One of the two pivots on which a small robot's wrist tilts; motor leads pass through this one.

Measured along the tilt axis from the bottom of its seat in the wrist shell:
- seat 34.3 mm across and 3 mm deep, with three M3 inserts on a 26 mm circle at 30°, 150° and 270°;
- the fork's face at 4 mm, so 1 mm of running gap;
- bearing 15 x 24 x 5 mm in the fork, from 4.5 to 9.5 mm. Its inner ring is 17.9 mm across and turns with the pivot; the outer ring must stay free.

A lead's plug, 9.8 x 4.5 mm, must go through before assembly. Radial load is 53 N when the forearm's roll drive stalls. The wrist tilts 100° each way. Make 100 a year for dry indoor use.

The plug fixes the bore: its diagonal is 10.8 mm, so I make the hole 11.5 mm. In a 15 mm journal this leaves a wall of 1.7 mm. The load acts 2.5 mm from the shoulder, and 53 x 2.5 / 217 = 0.6 MPa, so aluminium 6061-T6 is ample. It is turned from bar, which keeps journal and flange true to each other, and then anodised.

The journal is 14.99 mm, a sliding fit, and ends level with the bearing. A collar 17.5 mm across and 1.5 mm high spaces the bearing from the flange. It is smaller than the inner ring, so it touches nothing that stands still.

The flange is 34 mm across and 3 mm thick, to fill its seat. Its three screws are countersunk, since a button head of 1.65 mm would strike the fork across the 1 mm gap. The inner edge of the bore has a 0.8 mm chamfer to spare the leads.

CAD program (CadQuery, mm):

```python
"""Cable pivot."""

import math
import cadquery as cq

JOURNAL_PLAY = 0.01
LEAD_IN = 0.5
B6802 = {"bore": 15, "outside": 24, "width": 5, "race": 17.9}


def ring(pcd, angles, x=0):
    return [(x + pcd / 2 * math.cos(math.radians(a)), pcd / 2 * math.sin(math.radians(a))) for a in angles]


FLANGE_T = 3
COLLAR_H = 1.5
PIVOT_D = 34
PIVOT_PCD = 26
PIVOT_ANGLES = (30, 150, 270)
CABLE_PIVOT_BORE = 11.5  # passes a motor plug

PIVOT_HOLES = ring(PIVOT_PCD, PIVOT_ANGLES)
SUNK = {3: (6.72, 1.86, 2), 4: (8.96, 2.48, 2.5), 5: (11.2, 3.1, 3)}  # ISO10642: across, high, key
CLEAR = {2: 2.4, 2.5: 2.9, 3: 3.4, 4: 4.5, 5: 5.5}


def stub(flange, bearing, bore):
    """A flanged stub axle: its collar touches the bearing's inner ring only."""
    collar, journal = bearing["bore"] / 2 + 1.25, (bearing["bore"] - JOURNAL_PLAY) / 2
    return (
        cq.Workplane("XY")
        .circle(flange / 2)
        .extrude(FLANGE_T)
        .edges("<Z")
        .chamfer(0.3)
        .edges(">Z")
        .chamfer(0.2)
        .faces(">Z")
        .workplane()
        .circle(collar)
        .extrude(COLLAR_H)
        .faces(">Z")
        .workplane()
        .circle(journal)
        .extrude(bearing["width"])
        .faces(">Z")
        .workplane()
        .hole(bore)
        .faces(">Z")
        .edges()
        .chamfer(LEAD_IN)
        .faces("<Z")
        .edges(cq.selectors.RadiusNthSelector(0))
        .chamfer(0.8)
    )


result = (
    stub(PIVOT_D, B6802, CABLE_PIVOT_BORE)
    .copyWorkplane(cq.Workplane("XY", origin=(0, 0, FLANGE_T)))
    .pushPoints(PIVOT_HOLES)
    .cskHole(CLEAR[3], SUNK[3][0], 90, FLANGE_T)
)
```
